Each of the two joints of a robot's camera arm has a motor lying along the arm, behind a gear case. Its cover keeps hands and wiring off it. The same cover must fit both joints: 160 a year.

Datum: the motor's axis, at the gear case's end face.
- Next to the face is the motor's flange, 55 high and 41 wide with 7 mm corners; its screw heads end at 11.5 mm. It stands on shims that set a belt's tension, 1 to 2.5 mm in all, and the motor moves with them; its lengths here are for 1.5 mm.
- The motor is 40 mm across and ends at 154 mm, with two M3 threads in its end, 11 mm to each side of the axis.
- A 5 mm lead comes in at one joint from below at 162 mm, at the other from the side at 24 mm, 12 mm above the axis. The one from below has its 10 mm plug on when it is threaded; the other gets its plug afterwards.
- Room: 31 mm above and below the axis, where the other drive passes, and 24 mm to the side, where a link swings by.
- No load but a hand's push; indoor use.

The flange nearly fills the room, so the wall has to be thin and follow it closely. The cover is a long box, 60 × 46 mm outside with bevelled corners and 2 mm walls. That leaves 0.5 mm at the flange's sides and 0.37 mm at its corners, 1 mm to the passing link and 1 mm to the limit above and below.

I sinter it in PA12. A moulded box 171 mm deep would need draft, and there is no width to spare for it; sintering needs neither draft nor a tool. But it holds only about ±0.3 mm, and ±0.3% on lengths over 100 mm. Plain bevels would clear the flange's corners by only 0.07 mm, and the cover could bind there. So the inside of the four bevels is 0.3 mm deeper over the first 12 mm from the rim; that leaves 1.8 mm of wall there.

It slips on over the motor from behind. Two bosses inside its end wall stand on the motor's end face, and two M3 screws go through them, with their heads sunk. The flange steadies the open rim, which stops 1.3 mm short of the gear case, so that the cover doesn't jam between the two. It needs that much: 1 mm of shims takes 0.5 mm of the gap, and sintering can make the 153 mm from bosses to rim 0.5 mm too long. That leaves 0.3 mm at worst, where a gap of 0.8 mm would be 0.2 mm too small.

Both lead holes are in every cover, 12 mm below and 10 mm in the side. Each joint uses one. A shallow groove runs round the outside near the end.

The model, in FreeCAD:

```python
"""Servo cover. x runs along the motor's axis, with the gear case's end face at x = 90; y is up."""

import FreeCAD as App
import Part
from FreeCAD import Vector

DOWN = Vector(0, 0, -1)
RIGHT = Vector(1, 0, 0)
AFT = Vector(0, -1, 0)
SIDES = (1, -1)
CLEARANCE = {3: 3.4, 4: 4.5, 5: 5.5, 6: 6.6}
COUNTERBORE = {3: 6.5, 4: 8, 5: 10, 6: 11}
CASE_HALF = 23
CASE_FRONT = 90
SERVO_END, SERVO_COVER_END = 244, 262


def moved(spots, way, by):
    return [spot + way * by for spot in spots]


def prism(points, start, end, radius=0):
    """A polygon of (y, z) points, extruded along x, with its long edges rounded."""
    corners = [Vector(start, y, z) for y, z in points]
    face = Part.Face(Part.makePolygon(corners + corners[:1]))
    solid = face.extrude(Vector(end - start, 0, 0))
    if radius:
        long_edges = [e for e in solid.Edges if abs(e.Vertexes[0].X - e.Vertexes[-1].X) > 0.1]
        solid = solid.makeFillet(radius, long_edges)
    return solid


def both_sides(points):
    """Half an outline, and its mirror image across y = 0."""
    return [*points, *[(-y, z) for y, z in reversed(points)]]


def both_edges(points):
    """Half an outline, and its mirror image across z = 0."""
    return [*points, *[(y, -z) for y, z in reversed(points)]]


def rods(spots, way, d, length):
    """Cylinders that run from each spot against way."""
    return [Part.makeCylinder(d / 2, length, spot, way * -1) for spot in spots]


def cleared(spots, way, m, depth, sunk=0):
    """Clearance holes under screw heads that bear at the spots, sunk so far below the face."""
    holes = rods(spots, way, CLEARANCE[m], depth)
    if sunk:
        holes += rods(moved(spots, way, sunk), way, COUNTERBORE[m], sunk)
    return holes


SERVO_COVER_SCREWS = [Vector(SERVO_COVER_END - 3, 0, side * 11) for side in SIDES]
COVER_RIM = CASE_FRONT + 1.3  # room for the thinnest shims and for a cover sintered too long


def section(less):
    corner = [(30 - less, CASE_HALF - 6 - less / 2), (24 - less / 2, CASE_HALF - less)]
    return both_edges(both_sides(corner))


cover = prism(section(0), COVER_RIM, SERVO_COVER_END, 3)
groove = prism(section(-1), SERVO_END - 23, SERVO_END - 21.5)
groove = groove.cut(prism(section(0.7), SERVO_END - 23, SERVO_END - 21.5, 3))
cover = cover.cut(groove)
cover = cover.cut(prism(section(2), CASE_FRONT, SERVO_COVER_END - 2, 2))
cover = cover.cut(prism(both_edges(both_sides([(27.5, 16.92), (23.92, 20.5)])), CASE_FRONT, COVER_RIM + 12))  # bevels 0.3 deeper, to clear the flange's corners
cover = cover.fuse(rods(moved(SERVO_COVER_SCREWS, RIGHT, 3), RIGHT, 10, SERVO_COVER_END - SERVO_END)).removeSplitter()
cover = cover.cut(cleared(SERVO_COVER_SCREWS, RIGHT, 3, 15, sunk=3))
cover = cover.cut(rods([Vector(SERVO_END + 8, -30, 0)], AFT, 12, 3))
cover = cover.cut(rods([Vector(CASE_FRONT + 24, 12, -CASE_HALF)], DOWN, 10, 3))

result = cover.removeSplitter()
Part.show(result)
```
